This part leads the flux of a 60 Hz transformer, 0.41 mWb at its peak, through the middle of two coils and back round both sides of them. With the coils' centre as datum and x along their axis, it enters from +x a bore 19.4 mm high (y) and 16.5 mm wide (z), and clears a coil body 28.3 mm long that reaches y = ±18.95 mm. At x = -14.29 mm its three ends butt against a closing bar 57.15 mm long and 9.53 mm wide, which should come out of this part's own waste and is fused to it at y = ±28.58 mm; a flat plate is then welded over the edge at y = -28.58 mm, and 200,000 are needed a year.

Alternating flux calls for thin insulated sheets, so the part is a stack of 31 stampings in 0.5 mm electrical steel, 16 mm high.

The centre leg is 19.05 mm wide, which leaves 0.175 mm a side in the bore. It holds 19.05 x 15.5 = 295 mm² of steel, so 0.41 mWb gives 1.4 T. The outer legs and the yoke each carry half the flux and are half as wide, 9.53 mm.

The windows are 28.58 mm long and 9.53 mm deep. Two Es punched face to face therefore free two slugs of 57.15 x 9.53 mm, which are the closing bars.

Both outer joints are fused without filler in small hollows. The one away from the plate is 1.4 mm deep. The one under the plate is only 0.4 mm deep and 1.8 mm wide, so that the weld stays below the edge and the plate lies flat.

The model, in CadQuery:

```python
"""E stack."""

import cadquery as cq

TONGUE = 19.05                        # EI-75 (EI 57) scrapless lamination
LEG = TONGUE / 2                      # the width of outer legs, yokes and windows
CORE_L, CORE_H, WINDOW_L = 5 * LEG, 6 * LEG, 3 * LEG
STACK = 16
SHEETS = 31
FACE = STACK / 2
BREAK_T, BREAK_BACK = 0.15, 0.05      # the broken part of each punched edge is a step
SEAM_R, SEAM_DEPTH = 3, 1.4
TOP_SEAM_R, TOP_SEAM_DEPTH = 1.2, 0.4                         # narrow, so that the foot lies flat


def outline(back=0):
    """The E with its seam hollows, all edges set back by the given amount."""
    window_y = (TONGUE + LEG) / 2
    sketch = (
        cq.Sketch()
        .push([(LEG / 2, 0)])
        .rect(CORE_L - LEG - 2 * back, CORE_H - 2 * back)
        .reset()
        .push([(0, -window_y), (0, window_y)])
        .rect(WINDOW_L + 2 * back, LEG + 2 * back, mode="s")
        .reset()
    )
    for side, radius, depth in (1, SEAM_R, SEAM_DEPTH), (-1, TOP_SEAM_R, TOP_SEAM_DEPTH):
        sketch = (
            sketch.push([(-WINDOW_L / 2, side * (CORE_H / 2 + radius - depth))])
            .circle(radius + back, mode="s")
            .reset()
        )
    return sketch


def stack_of_sheets():
    """Laminations of one outline; their edges give the stack its fine ribs."""
    pitch = STACK / SHEETS
    core = (
        cq.Workplane("XY", origin=(0, 0, -FACE))
        .placeSketch(outline(BREAK_BACK))
        .extrude(STACK)
    )
    sheet = outline()
    sheets = (
        cq.Workplane("XY")
        .placeSketch(*[sheet.moved(cq.Location((0, 0, i * pitch - FACE))) for i in range(SHEETS)])
        .extrude(pitch - BREAK_T)
    )
    return core.union(sheets)


result = stack_of_sheets()
```
